Two of these face each other in every fork of a grapple's cage and hold the pin on which a tine swings.
- Each sits in a fork plate 15.9 mm thick with a 54.4 mm hole, in an ear of 53 mm radius.
- The inner faces of the fork plates are 108.2 mm apart. The tine's hub between them is 83 mm wide and 86 mm across, and must be guided sideways.
- The pin is 39.9 mm in diameter. Its head and nut lie outside the fork plates.
- Worst load on the pin: 170 kN, shared by two pieces.
- The fork is welded and moves as it cools, yet one straight pin must pass both bores. No machine here can take the whole frame.

The yearly need is 400.

A fork plate alone would give the pin only 15.9 mm of bearing. This boss adds a 12 mm collar on the inside, for 27.9 mm in all: 85 kN / (40 × 27.9) is 76 MPa, which S355 holds. S355 also welds to the plate without fuss.

The piece is turned from a slug. Its 54 mm spigot centres it in the plate and ends flush with the outside, so the pin's head finds a level seat. The collar is 104 mm across. It covers the whole end of the 86 mm hub and leaves it 0.6 mm of play on each side.

The 40 mm bore is brought to size only after welding. A portable drill in a clamp-on jig sends a piloted core drill through both bosses of a fork, so they line up whatever the welds have done. Both mouths of the bore are chamfered by 1 mm to lead the pin in.

The model, in build123d:

```python
"""Pivot boss."""

from build123d import *

PLATE_16 = 15.88
BOSS_D, BOSS_H, BOSS_SPIGOT = 104, 12, 54
PIVOT_D = 40


def turned(outline, bore=None, mode=Mode.ADD):
    """Revolves an outline of (diameter, z) about z, solid or with a bore that runs the same way."""
    inside = bore or [(0, outline[0][1]), (0, outline[-1][1])]
    with BuildSketch(Plane.XZ) as half:
        Polygon(*[(d / 2, z) for d, z in outline + inside[::-1]], align=None)
    revolve(half.sketch, Axis.Z, mode=mode)


def plain(d, z0, z1, lead):
    """A diameter with a chamfer at both ends; a bore takes a negative one."""
    return [(d - 2 * lead, z0), (d, z0 + abs(lead)), (d, z1 - abs(lead)), (d - 2 * lead, z1)]


BOSS_OUTLINE = [(BOSS_D - 2, -BOSS_H), (BOSS_D, 1 - BOSS_H), (BOSS_D, 0), (BOSS_SPIGOT, 0), (BOSS_SPIGOT, PLATE_16 - 1), (BOSS_SPIGOT - 2, PLATE_16)]
BOSS_BORE = plain(PIVOT_D, -BOSS_H, PLATE_16, -1)

with BuildPart() as boss:
    turned(BOSS_OUTLINE, BOSS_BORE)

result = boss.part
```
